Behind this cover lies a robot's battery drawer, and a technician takes the cover off whenever the battery is changed. It closes the rear and both flanks of a bay 110 mm high between two decks, and it also keeps the 10 kg drawer from sliding out when the robot is jolted forward at 3 m/s². Taking the bay's floor at the robot's centre as datum, 20 mm square pillars stand with outer faces 108 mm to each side, centred 135 mm back, and with rear faces 273 mm back, centred 96 mm to each side. Each of these faces has M4 threads on its centre line, 35 and 75 mm up. The drawer's handle has M5 threads 64 mm to each side and 25 mm up, also with its face 273 mm back. The floor is mopped around it. One per robot, 100 a year.

A single U of 2 mm aluminium sheet covers three sides, so there is one thing to remove and nothing to align. It is laser cut, folded twice, tumbled so that its edges are safe to handle, and powder coated.

The inner faces lie directly on the pillars, at 108 mm and 273 mm. The inside bend radius is 2 mm, which ends just where the corner of the rear pillar begins. At 109.5 mm high, the cover leaves 0.5 mm under the upper deck, so it slides in from behind.

Eight 4.5 mm holes, at 35 and 75 mm up, take screws into the pillars. Two 5.5 mm holes meet the threads in the drawer's handle. The jolt presses the handle against the inside of the cover with only 10 × 3 = 30 N, which the screws into the pillars hold. Nothing electrical is mounted on the cover, so no lead has to be unplugged to remove it.

The part in CadQuery (millimetres):

```python
"""Lower rear cover."""

import cadquery as cq

CLEAR = {4: 4.5, 5: 5.5}
PILLAR_W, PILLAR_L = 20, 110
COVER_T = 2
NOSE_Y = 273
TOWER_POST = (98, 135)
END_POST_X = 96  # the battery slides out between the rear pair
PILLAR_CROSS = (35, 75)
HANDLE_Z = 25
DRAWER_SCREW_X = 64
HULL_HALF = TOWER_POST[0] + PILLAR_W / 2 + COVER_T
HULL_Y, HULL_H = NOSE_Y + COVER_T, PILLAR_L - 0.5


def block(half, back, y, radius):
    """An upright block from back to y, its two rear corners rounded."""
    return (
        cq.Workplane("XY", origin=(0, back, 0))
        .box(2 * half, y - back, HULL_H, centered=(True, False, False))
        .edges("|Z and >Y")
        .fillet(radius)
    )


def hull_cover():
    """The lower cover of one end, screwed to four pillars."""
    back = TOWER_POST[1] - PILLAR_W / 2
    # the inside radius of the folds is one thickness
    cover = block(HULL_HALF, back, HULL_Y, 2 * COVER_T).cut(
        block(HULL_HALF - COVER_T, back, NOSE_Y, COVER_T)
    )
    side_holes = (
        cq.Workplane("YZ")
        .pushPoints([(TOWER_POST[1], z) for z in PILLAR_CROSS])
        .circle(CLEAR[4] / 2)
        .extrude(HULL_HALF + 1, both=True)
    )
    end_holes = (
        cq.Workplane("XZ", origin=(0, HULL_Y, 0))
        .pushPoints([(s * END_POST_X, z) for s in (1, -1) for z in PILLAR_CROSS])
        .circle(CLEAR[4] / 2)
        .extrude(5)
    )
    return cover.cut(side_holes).cut(end_holes)


def make_lower_rear_cover():
    """The battery bay's door; no lead runs to it."""
    drawer_holes = (
        cq.Workplane("XZ", origin=(0, HULL_Y, 0))
        .pushPoints([(s * DRAWER_SCREW_X, HANDLE_Z) for s in (1, -1)])
        .circle(CLEAR[5] / 2)
        .extrude(5)
    )
    return hull_cover().cut(drawer_holes)


result = make_lower_rear_cover()
```
